This is one half of a long side member for a glass loader's upper frame. It starts at the frame's middle, where it's welded to the other half, and ends at 3,098.

Seven cross members butt against its inner face, and pivot plates are welded to its outer face, 100 mm away. Posts stand on its top, 150 above the underside. A hose cover with 5.5 mm screw holes lies on top, at 2,815 from the middle: one hole 25 inboard of the member's centreline, the other 15 outboard.

The complete side, 6,196 long, carries 36 kN, roughly spread along it. It hangs from cross members 2,057 to each side of the middle. Two halves of this hand go into each loader, 80 a year.

With the outside set at 100 x 150 by its neighbours, the choice is the wall and the steel. A closed tube resists the twist from the pivot plates far better than a channel, and it comes ready to saw.

The load is 36 kN / 6,196 mm = 5.8 N/mm. Between hangers 4,114 apart, with overhangs of 1,041, the middle sees 9.1 kN m. A 5 mm wall gives a section modulus of about 96 cm³, so 95 MPa. In S355 that leaves a factor of 3.7, which I want because the pivots put in their share at points and not evenly.

The piece is sawn square to 3,098. Its only other work is two M5 threads through the top wall for the hose cover; 5 mm of wall gives them one diameter of thread.

The part in FreeCAD (millimetres):

```python
"""Frame side. Half of a side, as the saw takes 6 m at most. The halves are welded 9 high in the middle, and are drawn as their dead load leaves them.

The origin is the centre of this half: the frame's middle is at x = -1549, inboard is +y, and the underside is at z = -75.
"""

import FreeCAD as App
import Part
from FreeCAD import Vector

MAIN_TUBE = (100, 150, 5)
FRAME_X = 3098
FRAME_Y = 1370
HOSE_COVER_SCREWS = [(2815, -1345), (2815, -1385)]
Z = Vector(0, 0, 1)


def holes(shape, d, mouths, along, depth):
    return shape.cut([Part.makeCylinder(d / 2, depth, mouth, along) for mouth in mouths])


def rounded_bar(w, h, r, length):
    """A solid bar along x, about the origin, with its long edges rounded."""
    bar = Part.makeBox(length, w, h, Vector(-length / 2, -w / 2, -h / 2))
    return bar.makeFillet(r, [e for e in bar.Edges if e.BoundBox.XLength > length / 2])


def tube(section, length):
    """A hollow section along x, about the origin."""
    w, h, wall = section
    outside = rounded_bar(w, h, 2 * wall, length)
    inside = rounded_bar(w - 2 * wall, h - 2 * wall, wall, length)
    return outside.cut(inside)


piece = tube(MAIN_TUBE, FRAME_X)
piece = holes(piece, 5, [Vector(x - FRAME_X / 2, y + FRAME_Y, MAIN_TUBE[1] / 2) for x, y in HOSE_COVER_SCREWS], -Z, MAIN_TUBE[2])

result = piece
Part.show(result)
```
